- Carries a worm's torque and thrust through a mounting plate to a hollow-shaft reducer.
- Datum: the plate's front face; forward positive.
- Two taper roller bearings, 25 mm bore, back to back; the outer faces of their inner rings are at -10 and -50.
- Seal lip for 30 mm, between -0.5 and -7.5.
- Preload nut M25 x 1.5, 10.5 mm high, behind the rear bearing.
- Reducer: 18 mm bore from -62 to -140, with a 6 mm key.
- Worm: a 22 mm socket, 37 mm deep, opening at +36, with an 8 mm cross pin at +53.5.
- 4 kN thrust both ways. Torque 22 N m, 46 N m at the motor's limit.
- Runs in grease. 60 a year.

Thrust enters at the worm and leaves at the bearings, so the shaft needs a shoulder at both. The 30 mm collar runs from the front bearing to the worm's socket: it takes the push at both ends and gives the seal its running surface. The cross pin takes the pull.

The shaft is turned from C45 bar, 201 mm long. The bearing seat and the 35 mm nose are ground. The seat ends at -49, 1 mm inside the rear bearing's face, where a 3 mm relief begins, so the nut clamps the ring and not the shaft.

The weakest length is the 18 mm tail. Its 3.5 mm keyway leaves a core of 14.5 mm, which at 46 N m sees about 77 MPa in torsion. The keyway is 32 mm long and lies wholly inside the reducer.

The model, in CadQuery:

```python
"""Drive shaft."""

import math
import cadquery as cq

SIDE_BACK = 164
EAR_T = 12
PLATE_FRONT = SIDE_BACK + EAR_T
SLIP = 0.03
LEAD_IN = 0.5
BEARING_FIT = 0.025
WORM_HUB = (-140, -100)
NOSE_D, NOSE_L = 22, 35  # the drive shaft is pinned into the worm's hub
SPRING_PIN_D = 8
SMALL_BEARING = dict(bore=25, od=47, t=15, b=15, cup=11.5, corner=0.6, roller=5.2, rollers=19, angle=16, lean=14, apex=-65.17, s=74.43)  # 32005
REDUCER_AT = 67
CARTRIDGE_SEATS = (25, 35)  # depth of the two cups' shoulders
SMALL_SEAL = dict(d=30, od=SMALL_BEARING["od"], w=7)
SMALL_NUT = dict(d=SMALL_BEARING["bore"], od=38, h=10.5)
RELIEF_W = 3
RELIEF_DEPTH = 1.2
SHAFT_L, KEY_AT = 130, 100  # behind the plate's front face
KEY_W = 6
KEY_L = 32
KEY_DEPTH = 3.5
REDUCER_BORE = 18
REDUCER_HUB = 5


def chamfered(points):
    """A profile of (r, z) points; a third number chamfers that corner."""
    out = []
    for k, (r, z, *size) in enumerate(points):
        for other in (points[k - 1], points[(k + 1) % len(points)]) if size else ():
            run = math.dist((r, z), other[:2])
            out.append((r + (other[0] - r) * size[0] / run, z + (other[1] - z) * size[0] / run))
        out += [] if size else [(r, z)]
    return out


def section(points):
    """Half the section of a round piece, to revolve about Z."""
    return cq.Workplane("XZ").polyline(chamfered(points)).close()


CONE_BACKS = (CARTRIDGE_SEATS[0] - SMALL_BEARING["t"], CARTRIDGE_SEATS[1] + SMALL_BEARING["t"])
SHAFT_THREAD = (1 - CONE_BACKS[1] - RELIEF_W, REDUCER_HUB + 0.5 - REDUCER_AT)  # M25 x 1.5, from the relief to its end
SHAFT_SEAT = (SMALL_BEARING["bore"] + BEARING_FIT, SHAFT_THREAD[0] + RELIEF_W, -CONE_BACKS[0])  # ground: diameter, from, to
SHAFT_TAIL = [
    (0, -SHAFT_L), ((REDUCER_BORE - SLIP) / 2, -SHAFT_L, 1), ((REDUCER_BORE - SLIP) / 2, SHAFT_THREAD[1]),
    (SMALL_NUT["d"] / 2, SHAFT_THREAD[1], 1), (SMALL_NUT["d"] / 2, SHAFT_THREAD[0]),
    (SMALL_NUT["d"] / 2 - RELIEF_DEPTH, SHAFT_THREAD[0]), (SMALL_NUT["d"] / 2 - RELIEF_DEPTH, SHAFT_THREAD[0] + RELIEF_W),
    (SHAFT_SEAT[0] / 2, SHAFT_SEAT[1]), (SHAFT_SEAT[0] / 2, SHAFT_SEAT[2]), (SMALL_SEAL["d"] / 2, SHAFT_SEAT[2], LEAD_IN)]


def keyway():
    return (
        cq.Workplane("YZ")
        .workplane(offset=REDUCER_BORE / 2 - KEY_DEPTH)
        .center(0, -KEY_AT)
        .slot2D(KEY_L, KEY_W, 90)
        .extrude(KEY_W)
    )


NOSE_ROOT = PLATE_FRONT + WORM_HUB[0]
NOSE = (NOSE_D - SLIP, NOSE_ROOT, NOSE_ROOT + NOSE_L)  # ground: diameter, from, to
DRIVE_SHAFT_PROFILE = [*SHAFT_TAIL, (SMALL_SEAL["d"] / 2, NOSE_ROOT, LEAD_IN), (NOSE[0] / 2, NOSE_ROOT), (NOSE[0] / 2, NOSE[2], 1), (0, NOSE[2])]

pin_hole = (
    cq.Workplane("YZ", origin=(0, 0, NOSE_ROOT + NOSE_L / 2))
    .circle(SPRING_PIN_D / 2)
    .extrude(NOSE_D, both=True)
)

shaft = (
    section(DRIVE_SHAFT_PROFILE)
    .revolve(360, (0, 0, 0), (0, 1, 0))
    .cut(keyway())
    .cut(pin_hole)
)

result = shaft
```
